- Holds a camera that reads codes on the warehouse floor, and props up the edge of the robot's deck sheet.
- Datum: the point on the ground midway between the drive wheels.
- The camera is 60 × 60 and 62 tall, with two M4 screws 74 apart along the direction of travel. It looks down, with its lens about 130 above the ground.
- It sees through an 80 × 70 window in the floor plate, whose top is 40 up.
- The deck's underside is 197 up, and its edge ends 55 to 78 behind the datum.
- Wheel motors end 88 to each side. The lift's beam comes down to 115 up, from 108 behind the datum.
- The camera's lead leaves forward and then to one side.
- Someone may lean on the deck's edge with 300 N.
- 300 a year, dry indoor use.

One bent strip can stand over the window, carry the camera beneath and the deck on top. It is S235, 5 thick and 80 wide, laser cut, bent four times into a hat, then drilled and zinc plated.

The top is 197 up, where the deck rests. The camera hangs from its underside at 192, which puts the lens at 130. Its two M4 threads are cut in the 5 mm sheet.

The uprights stand 92 to each side along the travel. That clears the lift's beam by 16 and leaves room for the camera's plug. The feet turn outward to 122, passing under the beam, and take four M6 screws. Both long sides stay open for the lead, with 48 to the wheel motors.

With 300 N in the middle of the 179 span, taken as simply supported, the top sees 13.4 N m, or 40 MPa.

The part in CadQuery (millimetres):

```python
"""Camera bracket."""

import cadquery as cq

CLEAR = {3: 3.4, 4: 4.5, 5: 5.5, 6: 6.6, 8: 9, 10: 11, 12: 13.5}  # ISO 273 medium
PLATE = 10
FLOOR_Z = 30
FLOOR_TOP = FLOOR_Z + PLATE
DECK_Z, DECK_T = 200, 3
WEB_TOP = DECK_Z - DECK_T
EAR = 7
CAMERA_BRACKET, CAMERA_BOLTS = (92, 40, 5), [(x, y) for x in (-110, 110) for y in (-22, 22)]
SIDES = (1, -1)  # along the travel: behind the datum, ahead of it


def along_bends(corners):
    """Picks the edges that pass through corners (x, z), on either side of the middle."""
    return lambda e: any(
        abs(abs(e.Center().x) - u) < 0.01 and abs(e.Center().z - w) < 0.01 for u, w in corners
    )


x, y, t = CAMERA_BRACKET
part = (
    cq.Workplane("XZ")
    .polyline([
        (-x - 30, FLOOR_TOP),
        (-x + t, FLOOR_TOP),
        (-x + t, WEB_TOP - t),
        (x - t, WEB_TOP - t),
        (x - t, FLOOR_TOP),
        (x + 30, FLOOR_TOP),
        (x + 30, FLOOR_TOP + t),
        (x, FLOOR_TOP + t),
        (x, WEB_TOP),
        (-x, WEB_TOP),
        (-x, FLOOR_TOP + t),
        (-x - 30, FLOOR_TOP + t),
    ])
    .close()
    .extrude(y, both=True)
)

# the bends: inside radius t, outside radius 2 t
part = part.edges("|Y").filter(along_bends([(x, FLOOR_TOP + t), (x - t, WEB_TOP - t)])).fillet(t)
part = part.edges("|Y").filter(along_bends([(x - t, FLOOR_TOP), (x, WEB_TOP)])).fillet(2 * t)

camera_holes = (
    cq.Workplane("XY", origin=(0, 0, FLOOR_TOP))
    .pushPoints(CAMERA_BOLTS)
    .circle(CLEAR[6] / 2)
    .extrude(t)
)
web_holes = (
    cq.Workplane("XY", origin=(0, 0, WEB_TOP))
    .pushPoints([(s * (30 + EAR), 0) for s in SIDES])
    .circle(4 / 2)
    .extrude(-t)
)

result = part.cut(camera_holes).cut(web_holes)
```
